Fingers turn this ring to set a dial indicator's zero; it must turn endlessly, stay where it is left, keep dust out and never pull off. Heights run forward from the case's shoulder: a 34.1 mm step, 1.2 mm high, carries a greased 34 x 1 mm O-ring, and above it a fixed plate, 36.75 mm across, extends to 3 mm. The ring carries a scale disc (38.1 mm across, 0.38 mm thick, with a 1 mm notch in to 18.3 mm radius) between fixed pin heads at 3.58 mm and a hand at 4.9 mm, and a 0.8 x 2 mm pin keys the disc. A crystal with a 38.1 mm rim, 2.1 mm high, stands on the disc, pressed down by an open ring of 0.8 mm wire that springs outward. Hands may be oily, the width limit is 46 mm, and 10,000 are needed yearly.

It is turned from 6061-T6 tube and anodised. At the rear an inward lip, 35.9 mm in bore and 1.15 mm high, is trapped between shoulder and plate with 0.05 mm of play, and overlaps the plate by 0.4 mm. The lip squeezes the O-ring's 1 mm cord into 0.9 mm, for sealing and friction. The 36.8 mm bore above it centres the bezel on the plate.

A ledge at 3.72 mm carries the scale disc 0.14 mm above the pin heads. The key pin's 0.85 mm hole is drilled radially at 3.6 mm, so the pin reaches into the notch. The pin has 0.05 mm of clearance in its hole and is glued in there, which also closes the hole to dust.

In front of the crystal's 38.2 mm seat, a groove has a front wall sloping at 30°. The wire ring springs out against it and is wedged down on the crystal.

For grip, 140 straight flutes are cut in a raised 41 mm band. The skirt behind is 40 mm, below the flutes' 40.4 mm root, so the cutter runs out freely.

The part in FreeCAD (millimetres):

```python
"""Bezel."""

import FreeCAD as App
import Part
from FreeCAD import Vector
from math import cos, radians, tan

EDGE = 0.2
DIAL_T = 0.38
BEZEL_D, SKIRT_D, FRONT_D, BEZEL_H, MOUTH_D, MOUTH_H = 41, 40, 39.1, 7.6, 38.7, 0.4
BAND_FROM, BAND_TO, KNURL_ROOT, KNURL_TEETH = 2.9, 6.1, 40.4, 140
FLUTE_FLOOR, FLUTE_ANGLE = 0.3, 25
SCALE_H, CRYSTAL_SEAT = 4.1, 38.2
LIP_D, LIP_H, BEZEL_BORE = 35.9, 1.15, 36.8  # the lip turns between the case's shoulder and the main plate
LEAD_IN_D, LEAD_IN_H = 36.2, 0.3  # wider than the fitted O-ring
CRYSTAL_H = 2.1
RING_R = 19.05
RING_WIRE = 0.8
RING_GROOVE_D, WEDGE = 39.2, 30  # the groove's front wall slopes by so many degrees, and wedges the ring down on the crystal
KEY_H = 3.6
KEY_L = 2
KEY_HOLE = 0.85
LEDGE_H = SCALE_H - DIAL_T
RING_H = SCALE_H + CRYSTAL_H + RING_WIRE / 2
WEDGE_H = RING_H + RING_WIRE / 2 / cos(radians(WEDGE))
BEZEL = [(SKIRT_D / 2 - EDGE, 0), (SKIRT_D / 2, EDGE), (SKIRT_D / 2, BAND_FROM - (BEZEL_D - SKIRT_D) / 2),
         (BEZEL_D / 2, BAND_FROM), (BEZEL_D / 2, BAND_TO), (FRONT_D / 2, BEZEL_H)]
BEZEL_ROOM = [(LEAD_IN_D / 2, 0), (LIP_D / 2, LEAD_IN_H), (LIP_D / 2, LIP_H), (BEZEL_BORE / 2, LIP_H), (BEZEL_BORE / 2, LEDGE_H)]
RING_GROOVE = [*[(d / 2, SCALE_H + CRYSTAL_H - EDGE) for d in (CRYSTAL_SEAT, RING_GROOVE_D)],
               *[(d / 2, WEDGE_H - (d / 2 - RING_R) * tan(radians(WEDGE))) for d in (RING_GROOVE_D, CRYSTAL_SEAT)]]
MOUTH = [(CRYSTAL_SEAT / 2, LEDGE_H), (CRYSTAL_SEAT / 2, BEZEL_H - MOUTH_H), (MOUTH_D / 2, BEZEL_H)]


def turned(outline):
    points = [(0, outline[0][1]), *outline, (0, outline[-1][1]), (0, outline[0][1])]
    half_section = Part.Face(Part.makePolygon([Vector(r, 0, z) for r, z in points]))
    return half_section.revolve(Vector(0, 0, 0), Vector(0, 0, 1), 360)


def flutes(d, root, count, height):
    """The grooves of a straight knurl."""
    depth = d - root  # twice the flute's depth, to run out clear of the band
    mouth = FLUTE_FLOOR / 2 + depth * tan(radians(FLUTE_ANGLE))
    points = [(0, -FLUTE_FLOOR / 2), (depth, -mouth), (depth, mouth), (0, FLUTE_FLOOR / 2), (0, -FLUTE_FLOOR / 2)]
    outline = Part.makePolygon([Vector(root / 2 + x, y, 0) for x, y in points])
    groove = Part.Face(outline).extrude(Vector(0, 0, height))
    return Part.makeCompound([groove.rotated(Vector(0, 0, 0), Vector(0, 0, 1), i * 360 / count) for i in range(count)])


key_hole = Part.makeCylinder(KEY_HOLE / 2, 2 * KEY_L, Vector(BEZEL_D / 2, 0, KEY_H), Vector(-1, 0, 0))

bezel = (
    turned(BEZEL)
    .cut(turned([*BEZEL_ROOM, MOUTH[0], *RING_GROOVE, *MOUTH[1:]]))
    .cut(flutes(BEZEL_D, KNURL_ROOT, KNURL_TEETH, BEZEL_H))
    .cut(key_hole)
)

result = bezel
Part.show(result)
```
